Two threaded joints on a drone's chemical tank need a flat seal: a small cap on top and an outlet filter underneath. The lower one is always wet, under about half a metre of liquid.

- Both necks: 40 mm bore, with a flat end face out to 48 mm diameter.
- Both closures: a flat ceiling above a 52 mm × 3 mm female thread, 52 mm across at the ceiling in the filter and 53 mm in the cap. They are tightened by hand.
- The seal should stay in the closure when it is unscrewed.
- Liquids: water-based and solvent-based crop chemicals.
- It must not reach into the bore.
- 600 a year, and sold as a spare.

Solvent-based sprays swell many common rubbers, so the material comes first: FKM. The pressure is only about 0.05 bar, and a flat ring cut from sheet is enough. A die for it is cheap.

The ring is 43 mm inside, which keeps it 1.5 mm back from the bore all round while it is centred. Outside it is 51 mm, so it lies freely under the ceiling but is larger than the thread's crests, at about 48.8 mm. It is pressed in past the thread and then stays with the closure.

Nothing centres it there, though. Under the cap's 53 mm ceiling it can lie 1 mm to one side, and with an inside of 41 mm it would then reach 0.5 mm into the bore, which it must not. At 43 mm it stays 0.5 mm clear of the bore even at its worst.

On the neck's face the ring, when centred, seals over a band 2.5 mm wide, from 43 to 48 mm, and when it lies to one side the band is still 1.5 mm at its narrowest. At 2 mm thick, a squeeze of 0.3 mm is 15%, which a hand can give and which takes up small errors in two plastic faces.

CAD program (FreeCAD, mm):

```python
"""Small gasket."""

import FreeCAD as App
import Part
from FreeCAD import Vector

SMALL = dict(thread=52, pitch=3, bore=40, flange=60, high=20, cap=66, flutes=10)
GASKET_T = 2


def rod(d, z0, z1):
    return Part.makeCylinder(d / 2, abs(z1 - z0), Vector(0, 0, min(z0, z1)))


bore = SMALL["bore"] + 3  # clear of the neck's bore, even when the ring lies 1 mm to one side in the cap
d = SMALL["thread"] - 1
z0 = 0
z1 = GASKET_T

result = rod(d, z0, z1).cut(rod(bore, z0, z1))
Part.show(result)
```
